- Bears the ankle hinge of a walking exoskeleton. Two are used per ankle, one from each face of the foot's steel stirrup.
- Datum: ankle axis and the stirrup's mid-plane.
- Stirrup: bent from 8 mm plate, bore 14 mm. Its head ends 11.5 mm above the axis.
- Pin: 11.9 mm, fixed in a fork; only the stirrup turns.
- Fork: slot 10.1 mm wide, centred on the stirrup. Its cheeks should guide the foot sideways.
- Loads with 1,000 N on the forefoot, at the stop: 5.8 kN across the pin. The sole lies 65 mm to one side, which adds a tilting moment of 65 N m.
- Motion: 40 degrees, once a step, slow.
- Close to the floor: dust and some damp; greased at assembly.
- Room: radius 15 in the slot.
- 400 a year.

Two loads meet here: force across the pin, and tilting from the offset sole. A flanged bush takes both. The motion is slow and the pressure high, which suits greased phosphor bronze.

Each bore is 4.9 mm long with its flange, so 5.8 kN / (2 × 4.9 × 12 mm) gives 49 MPa. The flange is 26 mm across, within the radius of 15. At the top it overhangs the stirrup's head by 1.5 mm, and that rim bears nothing. Over the two flanges the tilting moment then gives 65,000 / 1,540 mm³ = 42 MPa.

The flanges are 1 mm thick. With the 8 mm stirrup they fill 10.0 of the slot's 10.1 mm, and so guide the foot sideways. Plate can be off by more than this 0.1 mm of play. The flanges are therefore first turned to 1.1 mm and, once pressed in, faced evenly to 10.0 mm over both. This serves plate down to 7.8 mm, the length of the two barrels. The barrels are 3.9 mm long and do not meet in the middle, so both flanges seat.

The outside is 14.04 mm for a press fit. The 12 mm bore closes by about 0.04 mm in pressing and keeps some 0.06 mm of play. Bore and outside are turned in one chucking, which keeps them concentric.

The part in CadQuery (millimetres):

```python
"""Ankle bush, with its flange as faced for 8 mm plate.

Origin on the ankle axis in the stirrup's face, 4 mm from its mid-plane; Z points out of the stirrup, toward the fork's cheek.
"""

import cadquery as cq

PIN_D = 12
BUSH_D = 14
BUSH_FLANGE = 26
BUSH_FLANGE_T = 1
BUSH_L = 3.9

seat = BUSH_D + 0.04  # pressed into the stirrup
flange = cq.Workplane("XY").circle(BUSH_FLANGE / 2).extrude(BUSH_FLANGE_T)
bush = (
    cq.Workplane("XY")
    .circle(seat / 2)
    .extrude(-BUSH_L)
    .faces("<Z")
    .edges()
    .chamfer(0.3)
    .union(flange)
    .faces(">Z")
    .workplane(origin=(0, 0, 0))
    .hole(PIN_D)
)

result = bush
```
